A robot vacuum's drive motor has its speed sensor on the tail. Design the piece that shields it and guides the module's wires. Measure in mm from the motor's axis; Z = 0 is the gearbox face and the tail points to -Z.
- Housing skirt ends at Z -19: bore radius 16.5 about (0.9, -0.4), running out to a nose of radius 0.7 at (-15.7, -12.4). Outside, the skirt's radius is 18.1 at Z -19 and 18.3 at Z 0.
- Screw 1.7 x 6 at (6.5, -12.8), driven from the gearbox; the housing pad under its head is 1.2 thick, with its underside at Z 3.7.
- Motor can: 24.4 across, to Z -32.3.
- Sensor board: 24 disc, Z -32.3 to -33.3, with a 17.4 wide tab to X 15.6. Its socket reaches Z -38.8; the plug enters toward -X. Board and socket may sit up to 3° askew.
- Six wires, a 2.7 bundle, run up beside the skirt and leave near (24, 6, -6). A pull must not reach the plug.
- Press a switch lever near (19, 19, -3) from its -X side.
- Dust, damp, knocks on the end. 300,000 needed yearly.

Shield, wire guide and switch finger all sit round the motor's tail, so one ABS injection moulding does the three jobs. The cup's walls are 1.4 mm.

A 6 mm spigot enters the skirt with 0.15 mm of play, and the skirt's nose stops it turning. One slim post runs up beside the can to the screw, so nothing has to be fastened from the tail.

The cup steps in behind the board and laps its rim by 0.55 mm. Its floor stays 0.5 mm off the socket. Beside tab and socket there is 0.9 mm of extra room, because the board can sit askew. The plug's side is cut away, which lets the plug in and lets heat out, at the cost of a window of about 20 x 12 mm on the can and of slits round tab and socket, up to 1.3 mm wide with the board straight and 2 mm with it 3° askew. Dust and damp can reach the board through these, so the cup alone does not meet that need: the board's designer is asked for 0.05 mm of acrylic lacquer over the board's solder joints, kept off the socket's contacts and out of the motor's rear bearing. It goes on once the board is soldered to the motor, and before the sensor's magnet is pressed on the shaft close over the board. The cup's step stands 0.3 mm behind the board, so the lacquer has room.

A 2.5 mm post, 5 mm long, takes a cable tie; a pull on the wires draws the tie against the flange. The hook and the finger, both 1.1 mm thick, stand on a curved wall outside the skirt, clear of the flange, so the mould opens straight.

The model, in CadQuery:

```python
"""Right shroud."""

import math
import cadquery as cq


def polar(start, length, angle):
    """The point that lies at a length and an angle from another."""
    return start[0] + length * math.cos(math.radians(angle)), start[1] + length * math.sin(math.radians(angle))


AXLE = (0, 0)
MESH_4, MESH_3, MESH_2, MESH_1 = (0.8, 12, 30), (0.7, 12, 30), (0.5, 16, 45), (0.4, 13, 48)  # gears from the wheel's axle to the motor: module, teeth of pinion and wheel; here they only place the motor's axis
MESHES = (MESH_4, MESH_3, MESH_2, MESH_1)
MESH_ANGLES = (34.5, -12.5, 13, -8.5)  # from each shaft to the next
SHAFTS = [AXLE]
for (m, z_pinion, z_wheel), way in zip(MESHES, MESH_ANGLES):
    SHAFTS.append(polar(SHAFTS[-1], m * (z_pinion + z_wheel) / 2, way))
MOTOR = SHAFTS[-1]
SIDE_WALL = 2.0
DRAFT = 1
RIB_DRAFT = 0.6
PIN_DRAFT = 0.5
LEAD_IN = 0.3
PILOT = 0.8
SEAT, SEAT_R, SKIRT_END = (56, 7.6), 18.3, -19
NOSE = (39.4, -4.4, 2.5)
SKIRT = [(*SEAT, SEAT_R), NOSE]
FIFTH_SCREW = (61.6, -4.8)
FIFTH_SEAT = 4.9
FIFTH_D = 1.7
FIFTH_L = 6
FIFTH_PAD = FIFTH_SEAT - 1.2
HOOK_DIMPLE = 1.0
MOTOR_FACE = -1.5
CAN_L = 30.8
MOTOR_TAIL = MOTOR_FACE - CAN_L
BOARD_D = 24
BOARD_T = 1
BOARD_TAB = 15.6
BOARD_TAB_W = 17.4
BOARD_FACE = MOTOR_TAIL - BOARD_T
SOCKET_W = 5.5
SOCKET_MOUTH = 14.8  # from the motor's axis
SHROUD_WALL, SHROUD_PLAY, SHROUD_BOSS, SPIGOT_L = 1.4, 0.15, 2 * FIFTH_D, 6
FLANGE_BACK = SKIRT_END - SHROUD_WALL
BOARD_PLAY, BOARD_LAP = 0.35, 0.55  # round the board, and how far a step of the cup laps over its rim
TAB_PLAY = 0.9  # more room beside tab and socket, which stand as the motor sits on its screws and the board on its tags
SHROUD_STEP, SHROUD_FLOOR = BOARD_FACE - 0.3, BOARD_FACE - SOCKET_W - 0.5
SHROUD_END = SHROUD_FLOOR - SHROUD_WALL
TIE_POST, TIE_POST_D, TIE_POST_L = (17.5, 1.9), 2.5, 5
CLIP_TOP, CLIP_DEPTH, CLIP_T_WALL = -1.3, 3, 1.1
CLIP_WALL_R, CLIP_WALL_ANGLES = (SEAT_R + 0.2, SEAT_R + 2.6), (15, 45)
CLIP_BLOCK = [(17.5, 3.2), (19.7, 3.7), (23.4, 5.8), (19.9, 13.8), (16.4, 13.1), (14, 10)]
CLIP_BOSS, CLIP_BOSS_D, CLIP_BOSS_H = (21.2, 6.6), 2.8, 0.5
CLIP_HOOK = [(22.5, 6.3), (24, 0.9), (22.3, 0.1), (22.1, -1.1), (23.9, -3.4)]  # the wires turn outward behind it
CLIP_FINGER = [(15.1, 13.1), (15.4, 14.3), (18.2, 16.7), (19.3, 19.1)]  # lets go of the lever of the host's lift switch as the wheel drops


def belt(rounds, inset=0.0, z=0.0):
    """A taut line at a height round a chain of rounds (x, y, radius), taken anticlockwise."""
    rounds = [(x, y, r - inset) for x, y, r in rounds]
    pairs = list(zip(rounds, rounds[1:] + rounds[:1]))
    normals = [math.degrees(math.atan2(b[1] - a[1], b[0] - a[0]) - math.acos((a[2] - b[2]) / math.dist(a[:2], b[:2]))) for a, b in pairs]
    line = cq.Workplane("XY", origin=(0, 0, z)).moveTo(*polar(rounds[0], rounds[0][2], normals[0]))
    for (_, b), before, after in zip(pairs, normals, normals[1:] + normals[:1]):
        sweep = (after - before) % 360 if b[2] > 0 else -((before - after) % 360)
        start, middle, end = (polar(b, b[2], before + sweep * k) for k in (0, 0.5, 1))
        line = line.lineTo(*start).threePointArc(middle, end)
    return line.close()


def strip(start, end, width, z=0.0):
    """The plan of a straight rib with round ends."""
    way = math.degrees(math.atan2(end[1] - start[1], end[0] - start[0]))
    middle = ((start[0] + end[0]) / 2, (start[1] + end[1]) / 2, z)
    return cq.Workplane("XY", origin=middle).transformed(rotate=(0, 0, way)).slot2D(math.dist(start, end) + width, width)


def turned(profile, at=AXLE):
    """A profile (r, z) revolved about the upright axis at a place."""
    return cq.Workplane("XZ").polyline(profile).close().revolve(360, (0, 0), (0, 1)).translate((*at[:2], 0))


def lean(height, draft=DRAFT):
    """How far a drafted wall leans over a height."""
    return abs(height) * math.tan(math.radians(draft))


def post(at, d, root, tip, draft=DRAFT):
    """A round boss, or the pin of a hole: d across at its tip, and wider toward its root."""
    return turned([(0, root), (d / 2 + lean(tip - root, draft), root), (d / 2, tip), (0, tip)], at)


def bore(at, d, mouth, end, draft=0.0):
    """A seat with a lead-in at its mouth, d across at its end."""
    r, inward = d / 2 + lean(end - mouth, draft), math.copysign(LEAD_IN, end - mouth)
    return turned([(0, mouth), (r + LEAD_IN, mouth), (r, mouth + inward), (d / 2, end), (0, end)], at)


def from_motor(at):
    """A place or a round that is given from the wheel's axle, as SEAT, NOSE and FIFTH_SCREW are, measured from the motor's axis."""
    return (at[0] - MOTOR[0], at[1] - MOTOR[1], *at[2:])


def board_outline(grow=0.0, wider=0.0, z=0.0):
    """A disc with a tab for the socket; the tab may be wider on each side."""
    x, y, neck = BOARD_TAB - 1, BOARD_TAB_W / 2 + wider, 9.6 - wider
    return belt([(0, 0, BOARD_D / 2), (neck, -y - 3, -3), (x, 1 - y, 1), (x, y - 1, 1), (neck, y + 3, -3)], -grow, z)


def encoder_room():
    """The inside of the shroud: the way along which the board comes in, and the room behind the board."""
    way = FIFTH_SEAT - SHROUD_STEP
    entry = board_outline(BOARD_PLAY + lean(way, RIB_DRAFT), TAB_PLAY, FIFTH_SEAT).extrude(-way, taper=RIB_DRAFT)
    behind = board_outline(-BOARD_LAP, TAB_PLAY, SHROUD_STEP).extrude(SHROUD_FLOOR - SHROUD_STEP, taper=DRAFT)
    return entry.union(behind)


def plug_side():
    """Where the cup is cut away behind its flange: the plug goes in here, and the motor's can gives off its heat."""
    foot = SOCKET_MOUTH + lean(FLANGE_BACK - SHROUD_END)
    return (
        cq.Workplane("XZ")
        .polyline([(SOCKET_MOUTH, SHROUD_END), (SEAT_R + 5, SHROUD_END), (SEAT_R + 5, FLANGE_BACK), (foot, FLANGE_BACK)])
        .close()
        .extrude(SEAT_R, both=True)
    )


def skirt_room():
    """The room that the shroud's curved wall leaves for the housing's skirt."""
    return post(from_motor(SEAT), 2 * CLIP_WALL_R[0], CLIP_TOP + CLIP_BOSS_H, SKIRT_END, RIB_DRAFT)


def shroud_clips():
    """The block, hook and finger, on their curved wall."""
    seat, outer, height = from_motor(SEAT), CLIP_WALL_R[1], CLIP_TOP - FLANGE_BACK
    top = (0, 0, CLIP_TOP)
    wall = (
        cq.Workplane("XY", origin=top)
        .polyline([seat, *(polar(seat, 2 * outer, way) for way in CLIP_WALL_ANGLES)])
        .close()
        .extrude(-height, taper=DRAFT)
        .intersect(post(seat, 2 * (outer - lean(height, RIB_DRAFT)), CLIP_TOP, FLANGE_BACK, RIB_DRAFT))
    )
    block = (
        cq.Workplane("XY", origin=top)
        .polyline(CLIP_BLOCK)
        .close()
        .extrude(-CLIP_DEPTH)
        .edges("|Z")
        .edges(">Y")
        .fillet(1.5)
    )
    for line in (CLIP_HOOK, CLIP_FINGER):
        for a, b in zip(line, line[1:]):
            block = block.union(strip(a, b, CLIP_T_WALL, CLIP_TOP).extrude(-CLIP_DEPTH))
    return (
        wall.union(block)
        .union(post(CLIP_BOSS, CLIP_BOSS_D, CLIP_TOP, CLIP_TOP + CLIP_BOSS_H, 15))
        .cut(post(CLIP_BOSS, HOOK_DIMPLE, CLIP_TOP + CLIP_BOSS_H, CLIP_TOP - 1))
        .cut(skirt_room())
    )


def make_right_shroud():
    """A cup that slides over the motor and shuts the encoder in; it carries the clips. Drawn about the motor's axis."""
    screw, skirt, shoulder = from_motor(FIFTH_SCREW), [from_motor(r) for r in SKIRT], SHROUD_STEP - SHROUD_WALL
    outside = BOARD_PLAY + SHROUD_WALL + lean(SKIRT_END - shoulder, RIB_DRAFT)
    spigot_inset = SIDE_WALL - lean(SKIRT_END, RIB_DRAFT) + SHROUD_PLAY

    # Cup
    shroud = (
        board_outline(outside, TAB_PLAY, SKIRT_END)
        .extrude(shoulder - SKIRT_END, taper=RIB_DRAFT)
        .union(board_outline(SHROUD_WALL - BOARD_LAP, TAB_PLAY, shoulder).extrude(SHROUD_END - shoulder, taper=DRAFT))
        .faces("<Z")
        .edges()
        .fillet(1)
        .cut(plug_side())
    )

    # Flange, and a spigot that the skirt's nose keeps from turning; it is open where the board's tab passes
    flange = (
        belt(skirt, lean(SKIRT_END, RIB_DRAFT), SKIRT_END)
        .extrude(-SHROUD_WALL)
        .union(board_outline(outside + 0.2, TAB_PLAY, SKIRT_END).extrude(-SHROUD_WALL))
    )
    inside = (
        belt(skirt, spigot_inset, SKIRT_END + SPIGOT_L)
        .offset2D(lean(SPIGOT_L) - SHROUD_WALL)
        .extrude(-SPIGOT_L, taper=DRAFT)
    )
    tab_way = (
        cq.Workplane("XY", origin=(SEAT_R, 0, SKIRT_END))
        .rect(SEAT_R, BOARD_TAB_W + 2 * TAB_PLAY + 4 * BOARD_PLAY)
        .extrude(SPIGOT_L, taper=-DRAFT)
    )
    ring = (
        belt(skirt, spigot_inset, SKIRT_END)
        .extrude(SPIGOT_L, taper=DRAFT)
        .faces(">Z")
        .edges()
        .chamfer(LEAD_IN)
        .cut(inside)
        .cut(tab_way)
    )
    shroud = shroud.union(flange).union(ring).union(shroud_clips())

    # Posts for the screw and for the cable tie
    return (
        shroud.union(post(screw, SHROUD_BOSS, SKIRT_END, FIFTH_PAD, PIN_DRAFT))
        .union(post(TIE_POST, TIE_POST_D - 0.06, FLANGE_BACK, FLANGE_BACK - TIE_POST_L, RIB_DRAFT))
        .cut(encoder_room())
        .cut(bore(screw, PILOT * FIFTH_D, FIFTH_PAD, FIFTH_SEAT - FIFTH_L - 0.6, PIN_DRAFT))
    )


result = make_right_shroud()
```
